A robot's sensor turret stands in a shallow well on its hood. Its lower wall should glow at the front and both sides to show what the machine is doing. Lamps sit inside.

Datum is the well's floor at the turret's front. There the turret is 302 mm wide, and it widens to 532 mm at 516 mm behind. Its walls lean in by 17°, with front corners of 50 mm radius. The white shell above is 2.5 mm thick and ends 133 mm above the floor. From about 300 mm behind the front, its edge slopes down to the rear; the turret ends at 480 mm.

This part also carries the turret. Four brackets inside, 161 and 376 mm behind the front, hold it to the hood. Somebody may lean on the turret with 200 N. It is wiped with disinfectant. 200 a year.

The part is window and wall at once, so it has to pass light and bear load. Tinted polycarbonate is tough enough and hides the lamps when they are off. But disinfectants with alkali, amines or quaternary ammonium can crack it where it is under stress. So the band must be annealed after routing, before anything is bonded to it, and the robot's manual must name only disinfectants that the sheet's maker allows on polycarbonate.

It is one U-shaped band, 2.5 mm thick, round the front and both sides, without a seam in the light. The 17° lean lets it leave a vacuum-forming mould easily, which suits 200 a year. A router then trims it along both sloping sides.

The band stands on the well's floor and goes up inside the white shell, with 0.2 mm for glue. It laps the shell by 11 mm along about 1.17 m, some 13,000 mm². A load of 200 N is 0.02 MPa on that bond. The brackets are bonded to its inner face, so no screw shows in the light. It ends 6 mm short of the turret's rear.

CAD program (CadQuery, mm):

```python
"""Light band. x: to the robot's left, y: rearward from its nose, z: up from the ground. The datum, the well's floor at the turret's front, is at (0, 824, 876)."""

import math
import cadquery as cq

TURRET_PLAN = [(151, 824), (266, 1340)]  # front and rear corner of the left side, on the floor of its well
TURRET_FLOOR, TURRET_TOP, TURRET_LEAN, TURRET_R, TURRET_WALL = 876, 1030, 17, 50, 2.5
TURRET_BROW, TURRET_END = 1122, 1304  # where the wings start to fall, and end
WING_END_Z = 915
WING_R = 100
BAND_TOP, BAND_LAP = 1009, 11
DOME_Y = 921


def cos(a):
    return math.cos(math.radians(a))


def tan(a):
    return math.tan(math.radians(a))


def turret_plan(inset, end):
    """The corners of the turret's footprint, drawn in by inset and cut off at y = end."""
    (x0, y0), (x1, y1) = TURRET_PLAN
    flare = (x1 - x0) / (y1 - y0)
    half = [(x0 + flare * (y - y0) - inset * math.hypot(1, flare), y) for y in (y0 + inset, end)]
    return half + [(-x, y) for x, y in half[::-1]]


def turret_cone(depth, top, end):
    """The turret's leaning walls with their two round front corners."""
    start = TURRET_FLOOR - 10
    inset = depth / cos(TURRET_LEAN)
    lean = tan(TURRET_LEAN)
    return (
        cq.Workplane("XY", origin=(0, 0, start))
        .polyline(turret_plan(inset + (start - TURRET_FLOOR) * lean, end))
        .close()
        .workplane(offset=top - start)
        .polyline(turret_plan(inset + (top - TURRET_FLOOR) * lean, end - (top - start) * lean))
        .close()
        .loft(ruled=True)
        .edges()
        .filter(lambda e: e.Center().y < DOME_Y - 30 and start + 1 < e.Center().z < top - 10)
        .fillet(TURRET_R - depth)
    )


def under_wing(drop):
    """The space below the top of the turret and its wings, let down by drop."""
    fall = math.degrees(math.atan2(TURRET_TOP - WING_END_Z, TURRET_END - TURRET_BROW))
    brow, end = TURRET_BROW - drop * tan(fall / 2), TURRET_END + 50
    top = TURRET_TOP - drop
    return (
        cq.Workplane("YZ")
        .polyline([(780, top), (brow, top), (end, top - (end - brow) * tan(fall)), (end, 800), (780, 800)])
        .close()
        .extrude(350, both=True)
        .edges(cq.selectors.NearestToPointSelector((0, brow, top)))
        .fillet(WING_R - drop)
    )


limits = (
    cq.Workplane("XY")
    .box(700, TURRET_END - 6 - 780, 1100 - TURRET_FLOOR, centered=(True, False, False))
    .translate((0, 780, TURRET_FLOOR))
)

band = (
    turret_cone(TURRET_WALL + 0.2, TURRET_TOP, 1420)
    .cut(turret_cone(2 * TURRET_WALL + 0.2, TURRET_TOP + 10, 1430))
    .intersect(under_wing(TURRET_TOP - BAND_TOP - BAND_LAP))
    .intersect(limits)
)

result = band
```
